This shaft delivers a steering servo's 1.18 N m to a horn on a 25-tooth, 5.9 mm spline with an M3 screw, its tip 14.7 mm above the datum, the underside of a 6×10×2.5 mm lower bearing that sits on a fixed post. A 6×10×3 mm upper bearing is fixed from 6.7 mm up, the cover ends at 10.6 mm, and a 10-tooth pinion of module 0.5 (20°, shift +0.4), 10 mm away, drives with 157 N from 1.55 to 4.55 mm; another wheel comes within 3.36 mm of the axis from 4.85 mm up. It also turns a sensor's 1.8 mm sprung blade, 0.3 mm off centre and reaching 4.8 mm, and carries a 1.5 mm stop pin at 5.6 mm radius; walls allow 8.0 mm radius, the tip meets dust and damp, and 10,000 are built yearly.

One bar-turned piece combines gear, bearing seats and spline, so no joint has to carry the full torque.

- The centres ask for 30 teeth, on a 3.0 mm face. With a shift of −0.4 the tips reach 7.8 mm radius.
- A 12 mm skirt holds the lower bearing's outer ring in a 9.99 mm recess.
- The 6.4 mm collar passes the neighbouring wheel by 0.16.
- The upper seat is 0.008 under 6 mm, so the inner ring slides on and no pressing force goes through the balls.
- A 5.2 mm neck under the spline gives the broach chip room. Drilled for M3, it sees about 48 MPa in torsion at stall.
- The slot for the sensor blade is 1.75 mm wide, a light spring fit, and 0.3 off centre. It ends 0.6 above the blade, so a push on the horn never reaches the sensor.

16MnCr5 lets the wheel be case-hardened while the shaft and its thread stay tough. Nickel plating protects the exposed end.

CAD program (FreeCAD, mm):

```python
"""Output gear."""

import math
import FreeCAD as App
import Part
from FreeCAD import Vector

LEAD_IN = 0.3
DECK_TOP = 14.2
MESH_4 = (0.5, 10, 30)
PRESSURE_ANGLE, SHIFT, BACKLASH = 20, 0.4, 0.02
THRUST_GAP = 0.05
FACE_GAP = 0.4
BREAK = 0.1
WHEEL_1_FACE = 0.8
WHEEL_2_FACE = 1.2
OUTPUT_FACE = 3.0
FLANGE_THICK = 0.3
SMALL_LEAD_IN = 0.2
RECESS_GRIP = 0.01
SHAFT_PLAY = 0.008  # g5: the upper inner ring slides on, so its bearing is not pressed through the balls
GEAR_1_Z = DECK_TOP + FLANGE_THICK + THRUST_GAP
WHEEL_2_Z = GEAR_1_Z + WHEEL_1_FACE + FACE_GAP
PINION_3_Z = WHEEL_2_Z + WHEEL_2_FACE + FACE_GAP
OUTPUT_Z = PINION_3_Z
SPLINE_TEETH, SPLINE_D, SPLINE_TOP, SPLINE_BREAK = 25, 5.9, 30.5, 0.4  # 25T servo horn spline
SPLINE_ROOT_D, SPLINE_LAND, SPLINE_LENGTH = 5.3, 0.2, 4.3
NECK_D, NECK_WIDTH = 5.2, 0.6
HORN_THREAD = 3.0
HORN_DEPTH = 5.0
HORN_DRILL = 2.5
HORN_DRILL_DEPTH = 6.5
HORN_MOUTH = 3.5
UPPER_BEARING, LOWER_BEARING = (6.0, 10.0, 3.0), (6.0, 10.0, 2.5)  # MR106, sealed above and open below; the cover has no room for a larger upper one
UPPER_BEARING_Z, LOWER_BEARING_Z = 22.5, 15.8
COLLAR_D = 6.4
SKIRT_D = 12.0
RELIEF_D, RELIEF_DEPTH = 8.6, 0.3
KEY_WIDTH, KEY_LENGTH, KEY_DEPTH, KEY_OFFSET = 1.75, 4.6, 2.6, 0.3  # off centre, so the potentiometer enters one way round only
STOP_RADIUS = 5.6
STOP_D = 1.5
STOP_SUNK = 1.7
OUTPUT_TOP = OUTPUT_Z + OUTPUT_FACE
AXIS_Z = (Vector(0, 0, 0), Vector(0, 0, 1))


def polar(radius, angle):
    return Vector(radius * math.cos(angle), radius * math.sin(angle), 0)


def polygon(points):
    return Part.Face(Part.makePolygon(points + points[:1]))


def turned(*corners):
    """Half the section of a round piece, as (radius, z) corners."""
    return polygon([Vector(r, 0, z) for r, z in corners])


def mouth(d, z, way, size=LEAD_IN):
    """Section of the lead-in of a bore that opens at z and runs up (1) or down (-1)."""
    return turned((0, z), (d / 2 + size, z), (d / 2 - size, z + 2 * way * size), (0, z + 2 * way * size))


def wheel_of(mesh):
    return mesh[0], mesh[2], -SHIFT


def tip_d(module, teeth, shift):
    return module * (teeth + 2 + 2 * shift)


def root_d(module, teeth, shift):
    return module * (teeth - 2.5 + 2 * shift)


def half_tooth(r, module, teeth, shift, thinning=BACKLASH):
    """Half the angle that an involute tooth fills at radius r."""
    alpha = math.radians(PRESSURE_ANGLE)
    here = math.acos(min(1, module * teeth / 2 * math.cos(alpha) / r))
    thick = module * (math.pi / 2 + 2 * shift * math.tan(alpha)) - thinning
    return thick / (module * teeth) + math.tan(alpha) - alpha - math.tan(here) + here


def spline_edge(points):
    curve = Part.BSplineCurve()
    curve.interpolate(points)
    return curve.toShape()


def toothed(module, teeth, shift, thinning=BACKLASH):
    """Outline of a spur gear with round roots and a tooth on +X."""
    tip, root = tip_d(module, teeth, shift) / 2, root_d(module, teeth, shift) / 2
    radii = [tip - module * k / 2 for k in (4, 3, 2, 1, 0)]
    halves = [half_tooth(r, module, teeth, shift, thinning) for r in radii]
    pitch = 2 * math.pi / teeth
    edges = []
    for k in range(teeth):
        rising = [polar(r, k * pitch - h) for r, h in zip(radii, halves)]
        falling = [polar(r, k * pitch + h) for r, h in zip(radii, halves)]
        edges.append(spline_edge(rising))
        edges.append(Part.Arc(rising[-1], polar(tip, k * pitch), falling[-1]).toShape())
        edges.append(spline_edge(falling[::-1]))
        edges.append(Part.Arc(falling[0], polar(root, (k + 0.5) * pitch), polar(radii[0], (k + 1) * pitch - halves[0])).toShape())
    return Part.Face(Part.Wire(edges))


def spline_groove(k):
    """The groove after tooth k, as four corners: from the land, over its root, to the next land."""
    pitch, land, root = 2 * math.pi / SPLINE_TEETH, SPLINE_LAND / SPLINE_D, SPLINE_LAND / 2 / SPLINE_ROOT_D
    return [polar(SPLINE_D / 2, k * pitch + land), polar(SPLINE_ROOT_D / 2, (k + 0.5) * pitch - root),
            polar(SPLINE_ROOT_D / 2, (k + 0.5) * pitch + root), polar(SPLINE_D / 2, (k + 1) * pitch - land)]


def spline_outline():
    return polygon([corner for k in range(SPLINE_TEETH) for corner in spline_groove(k)])


def slot(length, width, y, z):
    """Level slot along X, centred at (0, y, z)."""
    r, x = width / 2, (length - width) / 2
    return Part.Face(Part.Wire([
        Part.LineSegment(Vector(-x, y - r, z), Vector(x, y - r, z)).toShape(),
        Part.Arc(Vector(x, y - r, z), Vector(x + r, y, z), Vector(x, y + r, z)).toShape(),
        Part.LineSegment(Vector(x, y + r, z), Vector(-x, y + r, z)).toShape(),
        Part.Arc(Vector(-x, y + r, z), Vector(-x - r, y, z), Vector(-x, y - r, z)).toShape(),
    ]))


seat_r, (_, recess_d, recess) = (UPPER_BEARING[0] - SHAFT_PLAY) / 2, LOWER_BEARING
skirt, face, collar, top = (z - LOWER_BEARING_Z for z in (OUTPUT_Z, OUTPUT_TOP, UPPER_BEARING_Z, SPLINE_TOP))
seat_end, spline_from = collar + UPPER_BEARING[2], top - SPLINE_LENGTH
neck = spline_from - NECK_WIDTH

# Skirt, wheel, collar and upper bearing seat
gear = Part.makeCylinder(SKIRT_D / 2, skirt)
wheel = toothed(*wheel_of(MESH_4)).extrude(Vector(0, 0, OUTPUT_FACE)).translated(Vector(0, 0, skirt))
shaft = turned((0, face), (COLLAR_D / 2, face), (COLLAR_D / 2, collar), (seat_r, collar), (seat_r, seat_end), (SPLINE_D / 2, seat_end + BREAK),
               (NECK_D / 2, neck), (NECK_D / 2, spline_from), (0, spline_from)).revolve(*AXIS_Z, 360)

# Spline; the neck under it gives the broach its chip room
spline = spline_outline().extrude(Vector(0, 0, top - spline_from)).translated(Vector(0, 0, spline_from))
spline = spline.cut(turned((SPLINE_D / 2 - SPLINE_BREAK, top), (SPLINE_D, top), (SPLINE_D, top - SPLINE_D / 2 - SPLINE_BREAK)).revolve(*AXIS_Z, 360))
gear = gear.fuse(wheel).fuse(shaft).fuse(spline).removeSplitter()

# Horn screw
point = HORN_DRILL / 2 / math.tan(math.radians(70))
gear = gear.cut(turned((0, top), (HORN_MOUTH / 2, top), (HORN_THREAD / 2, top - (HORN_MOUTH - HORN_THREAD) / 2), (HORN_THREAD / 2, top - HORN_DEPTH), (HORN_DRILL / 2, top - HORN_DEPTH),
                       (HORN_DRILL / 2, top - HORN_DRILL_DEPTH), (0, top - HORN_DRILL_DEPTH - point)).revolve(*AXIS_Z, 360))

# Lower bearing seat, and the slot for the potentiometer's shaft
key_z = recess + RELIEF_DEPTH
gear = gear.cut(Part.makeCylinder((recess_d - RECESS_GRIP) / 2, recess))
gear = gear.cut(mouth(recess_d, 0, 1, SMALL_LEAD_IN).revolve(*AXIS_Z, 360))
gear = gear.cut(Part.makeCylinder(RELIEF_D / 2, key_z))
gear = gear.cut(slot(KEY_LENGTH, KEY_WIDTH, KEY_OFFSET, key_z).extrude(Vector(0, 0, KEY_DEPTH))).removeSplitter()
key_edges = [e for e in gear.Edges if e.Length < KEY_LENGTH and all(abs(v.Z - key_z) < 1e-4 for v in e.Vertexes)]
gear = gear.makeChamfer(LEAD_IN, key_edges)

# Stop pin
gear = gear.cut(Part.makeCylinder(STOP_D / 2, STOP_SUNK, Vector(STOP_RADIUS, 0, face - STOP_SUNK)))

result = gear.removeSplitter()
Part.show(result)
```
